The nut that holds a welding robot's torch neck is live. Design a shroud for it that turns with the nut and leaves no bare metal within reach.

Use the nut's front face as zero, with forward positive. The nut is 34.1 mm in diameter and 21 mm long, chamfered at both ends, with a knurl from −8 to −17 mm. The neck in front of it is insulated and 18 mm across. Behind the nut, a fixed insulating lip of 35 mm diameter ends at −22 mm; your part must overlap it but turn freely. An earthed clamp stands at −26 mm and must not be touched. Stay under 45 mm in diameter. Spatter and heat from the arc reach this area. Build rate is 400 robots a year, one each.

The shroud has to grip the nut, clear the neck and overlap a fixed lip, all on one axis, so it is turned from phenolic laminate rod, which insulates and tolerates the heat.

A 34 mm bore, 20 mm deep, presses onto the 34.1 mm nut; the knurl makes both turn together. Behind it the bore opens to 35.4 mm. This skirt ends at −25 mm: it covers 3 mm of the fixed lip with 0.2 mm of clearance all round, and stays 1 mm clear of the clamp.

The front wall is 5 mm thick and closes in to an 18.5 mm hole around the neck. Its outside tapers from 39 to 30 mm.

Over the nut the wall is 2.5 mm, thinning to 1.4 mm at the front, between the corner of the bore and the outside taper. At the rear skirt it is 1.8 mm, falling to 1.3 mm at the chamfer, which is the weakest spot if the torch is dropped.

The part in build123d (millimetres):

```python
"""Nut cover."""

from build123d import *

HERE = Location()
TO_NY = Rot(90, 0, 0)


def outline(corners):
    """A sketch through corners (x, y) or (x, y, radius)."""
    with BuildSketch() as sketch:
        with BuildLine():
            Polyline(*[c[:2] for c in corners], close=True)
        make_face()
        for x, y, r in (c for c in corners if len(c) == 3):
            fillet(sketch.vertices().sort_by_distance((x, y, 0))[0], r)
    return sketch.sketch


def turned(profile, at=HERE, mode=Mode.ADD):
    """Revolves corners (diameter, z) or (diameter, z, radius) about z."""
    revolve(outline([(d / 2, *rest) for d, *rest in profile]).moved(at * TO_NY), at.z_axis, mode=mode)


def machined(*features):
    for feature in features:
        feature.cut()


NECK_CUFF_D = 18


def lathe_piece(profile, *features):
    with BuildPart() as piece:
        turned(profile)
        machined(*features)
    return piece.part


NUT_COVER_PROFILE = [(38, -25), (39, -24), (39, -1), (30, 5), (NECK_CUFF_D + 0.5, 5), (NECK_CUFF_D + 0.5, 0), (34, 0), (34, -20), (35.4, -21), (35.4, -25)]

result = lathe_piece(NUT_COVER_PROFILE)
```
